A lead screw in a small actuator runs in two close bushes at its driven end. This part steadies its other end.
- Journal: 7.96 mm diameter, 12.5 mm long, ending 0.2 mm inside the frame's outer face. The 12 mm thread starts where the journal ends.
- Seat: an 18.00 mm bore through a cast aluminium wall, with a 0.4 mm lead-in at the outer face. The part goes in from outside, after the screw.
- The seats at the two ends are machined from opposite sides and may be out of line by a few hundredths of a millimetre. The screw must not bind.
- Load: the end of a 0.1 kg screw and slight side forces; no thrust. Speed 77 rpm, in short runs.
- Two spring clips on the outer face come within 12.2 mm of the axis.
- Greased, but open to rain and dust.
- 15,000 a year.

The screw is already located at its driven end, so a third close bearing would only fight the other two. I bore this one 8.1 mm, which leaves 0.14 mm on the 7.96 mm journal, enough for the misalignment between the seats.

Phosphor bronze runs well on steel with little grease and doesn't rust. The part is round throughout, so it is turned, bored and parted from bar in one chucking, which keeps bore and outside true to each other.

The barrel is 18.03 mm, a press fit of 0.03 mm, with a 0.4 mm lead-in. It is 12 mm long: nearly the whole journal is carried, and 0.7 mm is left before the thread. A flange of 20.5 × 1.2 mm meets the outer face and sets the depth when it is pressed in. At 10.25 mm radius it clears the clips by about 2 mm. The inner mouth of the bore is chamfered to lead the journal in.

CAD program (FreeCAD, mm):

```python
"""End bush. z runs outward from the barrel's inner end; the frame's outer face is at z = 12."""

import FreeCAD as App
import Part
from FreeCAD import Vector

PRESS = 0.03
END_BORE = 18
LEAD_IN = 0.4
END_BUSH_L, END_BUSH_BORE, END_FLANGE_D, END_FLANGE_T = 12, 8.1, 20.5, 1.2  # the far journal floats


def turned(*points):
    """A solid of revolution about z through points (radius, z)."""
    section = [Vector(r, 0, z) for r, z in points]
    face = Part.Face(Part.makePolygon(section + section[:1]))
    return face.revolve(Vector(0, 0, 0), Vector(0, 0, 1), 360)


r, bore, flange, top = (END_BORE + PRESS) / 2, END_BUSH_BORE / 2, END_FLANGE_D / 2, END_BUSH_L + END_FLANGE_T
bush = turned(
    (bore, LEAD_IN),
    (bore + LEAD_IN, 0),
    (r - LEAD_IN, 0),
    (r, LEAD_IN),
    (r, END_BUSH_L),
    (flange, END_BUSH_L),
    (flange, top),
    (bore, top),
)

result = bush
Part.show(result)
```
